A ratchet pawl in a strap tensioning lever needs a pivot that stays put under load and rough handling.
- The lever's fork has two cheeks, each 3 mm thick, 12 mm apart. Both have a 6.00 mm bore on the same axis.
- The pawl between them is 11.6 mm wide, with a 6.1 mm bore, and must turn freely through about 17°.
- The pawl pushes across the axis with up to 9.6 kN, from 460 N on a 293 mm lever, acting 14 mm from the ratchet's axis.
- A casting passes 4.4 mm in front of the front cheek, so the pivot has to go in from behind and must not creep forward.
- It works in dust and damp and is oiled weekly.
- 2,000 levers are built a year, with one such pivot in each.

With 9.6 kN on the pawl, the pin is cut at two planes, one beside each cheek: 9,600 / (2 x 28.6) = 168 MPa in shear. Bending decides, though the pawl leaves only 0.2 mm free on each side. Each half of the load acts 3/2 + 0.2 + 11.6/4 = 4.6 mm from its cheek's middle, so the moment is 4,800 x 4.6 = 22,080 N mm. On a section modulus of 21.5 mm³ that is about 1,030 MPa. The press fit takes off some of this, but cheeks 3 mm thick are too thin to count on. 42CrMo4 as commonly supplied, quenched and tempered, yields at about 900 MPa, which is too little. The pin must be hardened and tempered to 45 to 48 HRC before it is ground; it then yields at about 1,250 MPa or more, and 42CrMo4 suits this load.

The shank is 6.03 mm, a press fit of 0.03 mm in both cheeks. The pin therefore stands still and the pawl turns on it with 0.07 mm of play, so wear stays out of the thin cheeks. A fit this close needs a ground shank after turning.

The shank is 18 mm long, the full width of the fork, and ends flush with the front cheek, clear of the casting. A head 8.5 mm across and 14 mm long stops against the rear cheek, so the pin can't creep forward. A 0.5 mm chamfer leads the shank into the bores.

The model, in build123d:

```python
"""Drive pawl pin."""

from build123d import *

PRESS = 0.03
HEAD_W = 18
PAWL_PIN_D = 6
PIN_HEAD_D, PIN_HEADS = 8.5, (14, 2)
DRIVE_PIN = (PIN_HEADS[0], HEAD_W)


def outline(corners):
    """A face through corners (u, v) or (u, v, fillet radius)."""
    face = Face(Wire.make_polygon([c[:2] for c in corners]))
    for u, v, radius in (c for c in corners if len(c) == 3):
        face = face.fillet_2d(radius, [face.vertices().sort_by_distance((u, v, 0))[0]])
    return face


def revolved(profile, mode=Mode.ADD):
    """Revolves corners (radius, z)."""
    revolve(Plane.XZ * outline(profile), Axis.Z, mode=mode)


def pawl_pin_profile(head, length, stock=0):
    """Pressed into both cheeks; the pawl turns on it between them."""
    shank, r = (PAWL_PIN_D + PRESS) / 2 + stock, PIN_HEAD_D / 2
    return [(0, -head), (r - 0.7, -head), (r, 0.7 - head), (r, 0), (shank, 0), (shank, length - 0.5 - stock), (shank - 0.5 - stock, length), (0, length)]


def make_pawl_pin(head, length):
    with BuildPart() as pin:
        revolved(pawl_pin_profile(head, length))
    return pin.part


result = make_pawl_pin(*DRIVE_PIN)
```
